In a cold cathode vacuum gauge, an earthed cell 28 mm long surrounds a Ø2 anode on its axis; this part is the half that faces the vacuum port, and 3,000 are needed a year. Taking its port-side face as datum, it slides into a Ø22 bore, meets the rim of the other half, which fills the same bore, at 14 mm, and is pressed there by a bowed circlip with about 25 N, while the anode's free end stands 3 mm inside the datum. Gas has to reach the cell through it, a technician must be able to sight the anode's end from the port, and ions sputter it, so it gets scoured or replaced.

A thin cup closes the cell, conducts to earth and is cheap enough to throw away. I deep draw it from 0.46 mm sheet of 304, which stands the plasma and hardly disturbs the magnetic field.

The outside is Ø21.8, which leaves 0.1 mm all round in the bore. The height is 14 mm, with the rim ground so that the two halves meet squarely. The inner corner radius is 1.4 mm, three thicknesses, so that the sheet draws without tearing.

A Ø6 hole in the middle shows the anode's end. Six Ø3.5 holes at radius 6.5 add to it for the gas, 86 mm² in all. They are pierced after drawing, which would stretch them, and they end 0.8 mm inside the start of the corner. The clip's 25 N spreads over 31 mm² of wall, under 1 MPa.

CAD program (build123d, mm):

```python
"""Outer cathode cup."""

from build123d import *

CELL_L = 28
CUP_D = 21.8
CUP_T = 0.46
CUP_R = 1.4
INNER_HOLE_D, OUTER_HOLE_D, GAS_HOLE_D, GAS_HOLE_R, GAS_HOLES = 5, 6, 3.5, 6.5, 6
CUP_H = CELL_L / 2


def turned(*points, rounds=(), arc=360):
    """A section of (radius, height) points revolved about z; rounds lists (corner, radius)."""
    with BuildPart() as body:
        with BuildSketch(Plane.XZ) as section:
            Polygon(*points, align=None)
            for corner, radius in rounds:
                fillet(section.vertices().sort_by_distance(corner)[0], radius)
        revolve(axis=Axis.Z, revolution_arc=arc)
    return body.part


def cup_form(inset=0, height=CUP_H):
    corner = (CUP_D / 2 - inset, inset)
    return turned((0, inset), corner, (corner[0], height), (0, height), rounds=[(corner, CUP_R + CUP_T - inset)])


def make_inner_cup():
    with BuildPart() as cup:
        add(cup_form())
        add(cup_form(CUP_T), mode=Mode.SUBTRACT)
        Hole(INNER_HOLE_D / 2)
    return cup.part


with BuildPart() as cup:
    add(make_inner_cup())
    Hole(OUTER_HOLE_D / 2)
    with PolarLocations(GAS_HOLE_R, GAS_HOLES):
        Hole(GAS_HOLE_D / 2)

result = cup.part
```
